- Closes a toy drone's battery case over its cell, without screws or welding. One a craft, 200,000 a year.
- Datum: the tray's rim plane at its rear end, on the middle line; x forward, z up.
- The tray is 43 x 20.4 mm with 0.75 mm walls. Each side has windows 4.3 mm wide at x = 13.5 and 29.5, their tops 0.75 mm below the rim.
- The tray's cell stop ends in a tenon, 0.8 x 5 mm, at x = 36.95; it rises 0.7 mm and needs support fore and aft.
- The tail cap has a window in its roof, 3.7 mm wide, x = -3.7 to -5.4. The roof's underside there is at z = 0.76.
- The craft's bay has its ceiling at z = 0.95. Its rails lie 0.1 mm below the tray, which can sink onto them. The case must not rattle under the bulkhead at x = 4.4.
- The cell needs air. In a 1.5 m fall it carries 0.12 J.

A 0.75 mm plate of PP fits under the ceiling with 0.2 mm to spare. Two ramps, 0.4 mm high and 6 mm long, take up that gap under the bulkhead only, so the case slides freely until it is nearly home. The plate's upper edges are rounded to lead it in.

The ramps are higher than the gap because the tray can sink 0.1 mm onto its rails, which makes 0.3 mm in all. Ramps of 0.15 mm would leave half of that, and the case would rattle. At 0.4 mm they press on the bulkhead by 0.1 mm, and the plate gives.

Four hooks catch the tray's windows by 0.4 mm. They are only 1.4 mm long and hardly bend, so the tray's side walls have to yield as the lid goes on. Notches above the hooks let the mould reach their barbs without slides.

A slot takes the tenon and props the cell stop. At the rear, a barbed tongue snaps 0.5 mm into the tail cap. The plate has 66 holes of 1.8 mm for air.

CAD program (CadQuery, mm):

```python
"""Battery lid, in the craft's coordinates: the brief's datum lies at x = -26.5, z = 20.25."""

import math

import cadquery as cq

RIB = 0.8
PLAY = 0.15  # a side, where one moulding sits in another
UP = 1
CASE_W = 20.4
CASE_Z1 = 21
CASE_CORNER = 1.4
CASE_X0 = -26.5
CASE_X1 = 16.5
CASE_WALL = 0.75
CASE_HOLE_D, CASE_HOLE_PITCH = 1.8, 2.9
HOOK_X, HOOK_W, HOOK_LEN, HOOK_BARB = (-13, 3), 4, 1.4, 0.4  # the lid snaps into the tray's sides
CATCH_W, CATCH_BARB = 5, 0.5  # a tongue on the lid and one on the tray snap into the cap's third windows
RISER_L, RISER_H = 6, 0.4  # two ramps on the lid take up the play under the bulkhead, 0.3 with the tray on its rails, and press by 0.1
CAP_WINDOW_W, CAP_WINDOWS = 3.7, [(-24, -25.6), (-26.4, -29.4), (-30.2, -31.9), (-32.7, -33.7)]  # in the cap's roof, from the front
CATCH_WINDOW = CAP_WINDOWS[2]
CELL_L = 35
TAPE_SQUEEZED = 0.7
TENON_W = 5  # the cell's stop reaches into the lid, which props it
BULKHEAD_X = -22.1
ROOF_RAIL_Y = 5.7


def both_sides(shape):
    return shape.union(shape.mirror("XZ"))


CASE_L = CASE_X1 - CASE_X0
CASE_MID = (CASE_X0 + CASE_X1) / 2
CASE_SPLIT = CASE_Z1 - CASE_WALL
CASE_HOLES = [(CASE_X0 + 3.2 + (k + row % 2 / 2) * CASE_HOLE_PITCH, (row - 2.5) * CASE_HOLE_PITCH) for row in range(6) for k in range(11)]
CELL_X0 = CASE_X0 + CASE_WALL + 0.1
STOP_X = CELL_X0 + CELL_L + TAPE_SQUEEZED + RIB / 2  # the wall ahead of the cell
HOOK_Y, HOOK_CATCH = CASE_W / 2 - CASE_WALL - 0.1, CASE_SPLIT - CASE_WALL - 0.05  # a hook's outer face, and the top of its barb


def catch(face, side):
    """The tongue that carries the lid or the tray's floor on into the cap, and its square barb."""
    back, hook, tip = face - side * CASE_WALL, CATCH_WINDOW[0] - 0.1, CATCH_WINDOW[1] + 0.1
    return (
        cq.Workplane("XZ")
        .polyline([(CASE_X0 + CASE_WALL, face), (tip, face), (tip, back), (CASE_X0 + CASE_WALL, back)])
        .close()
        .extrude(CATCH_W / 2, both=True)
        .polyline([(hook, face), (hook, face + side * CATCH_BARB), (hook - 0.5, face + side * CATCH_BARB), (tip, face)])
        .close()
        .extrude(CAP_WINDOW_W / 2 - PLAY, both=True)
    )


def hook_notches():
    """The notches in the lid's edges through which the mould forms the hooks' barbs."""
    notch = (
        cq.Workplane("XY", origin=(0, HOOK_Y, HOOK_CATCH))
        .pushPoints([(x, 0) for x in HOOK_X])
        .box(HOOK_W + 2 * PLAY, 2, 2, centered=(True, False, False))
    )
    return both_sides(notch)


barb, end = HOOK_Y + 0.1 + HOOK_BARB, CASE_SPLIT - HOOK_LEN
hook = (
    cq.Workplane("YZ")
    .polyline([
        (HOOK_Y - CASE_WALL, CASE_SPLIT),
        (HOOK_Y - CASE_WALL, end + 0.4),
        (HOOK_Y - CASE_WALL + 0.4, end),
        (HOOK_Y + 0.05, end),
        (barb, HOOK_CATCH - 0.15),
        (barb, HOOK_CATCH),
        (HOOK_Y, HOOK_CATCH),
        (HOOK_Y, CASE_SPLIT),
    ])
    .close()
    .extrude(HOOK_W / 2, both=True)
)

ramp = RISER_H / math.tan(math.radians(10))
riser = (
    cq.Workplane("XZ", origin=(BULKHEAD_X, ROOF_RAIL_Y, CASE_Z1))
    .polyline([(-RISER_L / 2, 0), (RISER_L / 2, 0), (RISER_L / 2 - ramp, RISER_H), (-RISER_L / 2 + ramp, RISER_H)])
    .close()
    .extrude(RIB / 2, both=True)
)

stop_slot = cq.Workplane("XY", origin=(STOP_X, 0, CASE_Z1)).box(RIB + 0.2, TENON_W + 0.2, 3 * CASE_WALL)
holes = (
    cq.Workplane("XY", origin=(0, 0, CASE_Z1))
    .pushPoints(CASE_HOLES)
    .circle(CASE_HOLE_D / 2)
    .extrude(1.5 * CASE_WALL, both=True)
)

lid = (
    cq.Workplane("XY", origin=(CASE_MID, 0, CASE_SPLIT))
    .box(CASE_L, CASE_W, CASE_WALL, centered=(True, True, False))
    .edges("|Z")
    .fillet(CASE_CORNER)
    .faces(">Z")
    .edges()
    .fillet(0.5)  # lead-in to the bay
    .cut(hook_notches())
)
for x in HOOK_X:
    lid = lid.union(both_sides(hook.translate((x, 0, 0))))
lid = lid.union(catch(CASE_Z1, UP)).union(both_sides(riser)).cut(stop_slot).cut(holes)

result = lid
```
